Background: a model plane's outer wing plugs in by hand and must lock itself. A pin on the outer wing enters the inner one, and a small sprung catch drops behind its head. Design the catch. The datum is the pin's axis.

1. Pin: coned tip 2.4 mm across, head 6 mm, and behind it a neck 3.4 mm across and 3.6 mm long.
2. The catch moves up and down in a plastic housing 13.4 mm wide and 3.3 mm deep, from 7 mm below the axis to 6.6 mm above. An opening 7.6 mm wide leads down from it.
3. A spring, 3 mm across, presses on the top with 5 to 9 N. Its seat on the catch is 5 mm above the axis.
4. A finger under the wing frees the pin with 1.6 mm of travel. The wing's skin is about 10 mm below the axis.
5. Worst pull on the pin: 24 N, as a parachute opens.
6. 2,000 a year, used outdoors without grease.

The catch is one flat profile, so I laser-cut it from 3 mm acetal sheet, which slides dry on the housing and fits its 3.3 mm depth.

The opening is a slot of 7 x 6.4 mm, centred 1.6 mm below the pin's axis. At rest its upper edge lies 1.9 mm above the axis, just clear of the neck, and overlaps the head by 1.1 mm. Pushing the catch up by 1.6 mm centres the slot, and the 6 mm head passes. The pin's 2.4 mm tip enters under the edge, and its cone lifts the catch, so plugging in needs no finger.

About 6 mm² of acetal lies behind the head, so 24 N presses with roughly 4 MPa.

The body is 13 mm wide, and its shoulders rest on the housing's floor. A 7 mm wide button reaches 13.5 mm below the axis, some 3.5 mm out of the skin, so it can still be felt when pressed in fully.

The model, in build123d:

```python
"""Lock slider."""

from build123d import *

LOCK_D = 6
LOCK_TRAVEL = 1.6
SLIDER = (3, 13)
SLIDER_TOP = 5
SLIDER_FOOT = -7
BUTTON = (7, -13.5)
CUT = Mode.SUBTRACT


def outline(corners):
    """A sketch through corners (x, y) or (x, y, radius)."""
    with BuildSketch() as sketch:
        add(Face(Wire.make_polygon([c[:2] for c in corners])))
        for x, y, *radius in corners:
            if radius:
                fillet(sketch.vertices().sort_by_distance((x, y, 0))[0], radius[0])
    return sketch.sketch


def both_sides(half):
    return outline([*half, *[(-c[0], *c[1:]) for c in reversed(half)]])


with BuildPart() as slider:
    with BuildSketch():
        add(both_sides([(BUTTON[0] / 2, BUTTON[1], 1.5), (BUTTON[0] / 2, SLIDER_FOOT), (SLIDER[1] / 2, SLIDER_FOOT, 0.5), (SLIDER[1] / 2, SLIDER_TOP, 0.5)]))
        with Locations((0, -LOCK_TRAVEL)):
            SlotOverall(LOCK_D + 1, LOCK_D + 0.4, rotation=90, mode=CUT)
    extrude(amount=SLIDER[0])

result = slider.part
```
